- 100,000 a year, for a union that joins PFA tubes. The nut clamps a tube's widened end on the body's nose.
- Datum: the body's hexagon face, 22.1 mm across flats, on the axis.
- Body, from that face: plain 19.05 mm collar to 3.5 mm; 3/4-20 UNEF thread to 16.4 mm; 13.5 mm nose to its tip at 30.2 mm. The tip is a 40° cone down to 10.2 mm, rounded R1.5 into the nose.
- Tube: 12.7 mm outside. Its widened end is up to 16.6 mm outside, starts 18.6 to 20.6 mm from the datum and has a wall of 1.19 to 1.57 mm.
- First grip on the tube at least 1.5 mm before the nut reaches the hexagon. An empty nut must stop there without touching the nose.
- Thrust 400 N, 885 N in overload, at friction 0.2. The tube may be pushed sideways.
- Turned by wet fingers or an inch spanner.
- Room: 32 mm diameter, 45 mm from the datum.
- Acid fumes, 5 to 150 °C.

Acid fumes rule out metal and 150 °C rules out most plastics, so the nut is injection moulded in PFA.

Its seat is a 40° cone from 15.5 to 13.1 mm, parallel to the nose's tip. It grips the thinnest wall 1.19 / sin 40° − 0.15 = 1.7 mm before the hexagon. When empty, the lip stops on the hexagon with 0.25 mm of travel left before the nose. The chamber is 17.5 mm at the seat, which clears the widest tube end by 0.4 mm a side. It opens to just under the thread's minor diameter, so the spindle that forms the inside can unscrew through the thread.

Eighteen grooves give fingers a hold and keep the nut from turning in the mould; they run out at the mouth for release. The 15/16 in hexagon keeps its corners inside the 28.6 mm barrel. Six pockets thin it. A sleeve extends the tube hole to 10.5 mm, which guides the tube and keeps bending off the seat.

The part in build123d (millimetres):

```python
"""Nut."""

from math import radians, tan
from build123d import *

DRAFT = 0.6  # on flats and pockets, and on the nut's ribs, sleeve and bores
SLOPE = tan(radians(DRAFT))
THREAD_D = 19.05
LEAD_IN = 0.8  # chamfer at the start of each thread
FLARE_ANGLE = 40  # of the nose's tip and the nut's seat, from the axis; the flare lies between them
POCKET_R = 0.4
NECK_L = 16.4
NOSE_L = 13.8
TIP_D = 10.2
NUT_L = 39.1
LIP_D, LIP_L = 26.4, 1.5
BARREL_D, BARREL_L, SHOULDER_R = 28.6, 26.1, 2
GROOVES, GROOVE_W, GROOVE_ROOT_D, GROOVE_END = 18, 3.1, 26.8, 22.1
NUT_AF, NUT_HEX_L = 23.8, 9.5  # 15/16 in spanner
POCKET_DEPTH, POCKET_WALL = 4, 1.3
SLEEVE_D = 16.1
HOLE_D = 12.9  # 1/2 in tube, with room for its tolerance and the mould's
MOUTH_D, MOUTH_L = 19.6, 4  # clears the body's collar
NUT_THREAD_END = 19
CHAMBER_D, CHAMBER_R = 17.5, 0.6  # room for the tube's cuff
CLAMP_D, CLAMP_R = 15.5, 0.5  # the conical seat, rounded into the tube hole so that it does not notch
NOSE_GAP = 0.15  # along the axis, between the two cones with the empty nut home
FLARE_TAPER = 2 * tan(radians(FLARE_ANGLE))
CHAMBER_END = NECK_L + NOSE_L + NOSE_GAP - (CLAMP_D - TIP_D) / FLARE_TAPER
THROAT_D = HOLE_D + 2 * SLOPE * (NUT_L - CHAMBER_END - (CLAMP_D - HOLE_D) / FLARE_TAPER)
CLAMP_END = CHAMBER_END + (CLAMP_D - THROAT_D) / FLARE_TAPER
BAND_END = BARREL_L - SHOULDER_R
BAND_MIDDLE = (GROOVE_END + BAND_END) / 2
HEX_END = BARREL_L + NUT_HEX_L


def hexagon_pocket(top, depth, across_flats, hub_d, rim, web):
    """One of the six pockets that lie round a hub in a hexagon's end face and leave a web to each corner."""
    face = Plane.XY.offset(top)
    with BuildPart() as pocket:
        with BuildSketch(face) as outline:
            RegularPolygon(across_flats / 2 - rim, 6, major_radius=False)
            Circle(hub_d / 2, mode=Mode.SUBTRACT)
            with PolarLocations(0, 3):
                Rectangle(2 * across_flats, web, mode=Mode.SUBTRACT)
            fillet(outline.vertices(), POCKET_R)
        extrude(outline.sketch.faces()[0], -depth)
        draft(pocket.faces().filter_by(Plane.XY, reverse=True), face, -DRAFT)
    return pocket.part


barrel_r, thread_r = BARREL_D / 2, THREAD_D / 2
chamber_r = CHAMBER_D / 2 + (CHAMBER_END - NUT_THREAD_END) * SLOPE
band, shoulder = (barrel_r, BAND_END), (barrel_r - SHOULDER_R, BARREL_L)
corner, edge = (CHAMBER_D / 2, CHAMBER_END), (THROAT_D / 2, CLAMP_END)
with BuildPart() as nut:
    # Lip, barrel and rounded shoulder
    with BuildSketch(Plane.XZ):
        with BuildLine():
            Polyline(shoulder, (0, BARREL_L), (0, 0), (LIP_D / 2, 0), (LIP_D / 2 + LIP_L * SLOPE, LIP_L),
                     (barrel_r - (BAND_MIDDLE - LIP_L) * SLOPE, LIP_L), (barrel_r, BAND_MIDDLE), band)
            RadiusArc(shoulder, band, SHOULDER_R)
        make_face()
    revolve(axis=Axis.Z)
    # Grooves between the finger ribs
    with BuildSketch():
        with PolarLocations(barrel_r, GROOVES):
            Rectangle(GROOVE_W, GROOVE_W)
        Circle(GROOVE_ROOT_D / 2, mode=Mode.SUBTRACT)
    extrude(amount=GROOVE_END, taper=DRAFT, mode=Mode.SUBTRACT)
    # Hexagon and its pockets
    with BuildSketch(Plane.XY.offset(BAND_END)):
        RegularPolygon(NUT_AF / 2 + SHOULDER_R * SLOPE, 6, major_radius=False)
    extrude(amount=HEX_END - BAND_END, taper=DRAFT)
    with PolarLocations(0, 6):
        add(hexagon_pocket(HEX_END, POCKET_DEPTH, NUT_AF, SLEEVE_D, POCKET_WALL, POCKET_WALL), mode=Mode.SUBTRACT)
    # Sleeve, which keeps the tube's bending away from the seal
    with BuildSketch(Plane.XY.offset(HEX_END)):
        Circle(SLEEVE_D / 2)
    extrude(amount=NUT_L - HEX_END, taper=DRAFT)
    # Mouth, thread, cuff chamber, conical seat and tube hole
    with BuildSketch(Plane.XZ) as inside:
        Polygon((0, 0), (MOUTH_D / 2 + MOUTH_L * SLOPE, 0), (MOUTH_D / 2, MOUTH_L), (thread_r, MOUTH_L + LEAD_IN),
                (thread_r, NUT_THREAD_END), (chamber_r, NUT_THREAD_END + LEAD_IN), corner,
                (CLAMP_D / 2, CHAMBER_END), edge, (HOLE_D / 2, NUT_L), (0, NUT_L), align=None)
        fillet(inside.vertices().sort_by_distance(corner)[0], CHAMBER_R)
        fillet(inside.vertices().sort_by_distance(edge)[0], CLAMP_R)
    revolve(axis=Axis.Z, mode=Mode.SUBTRACT)

result = nut.part
```
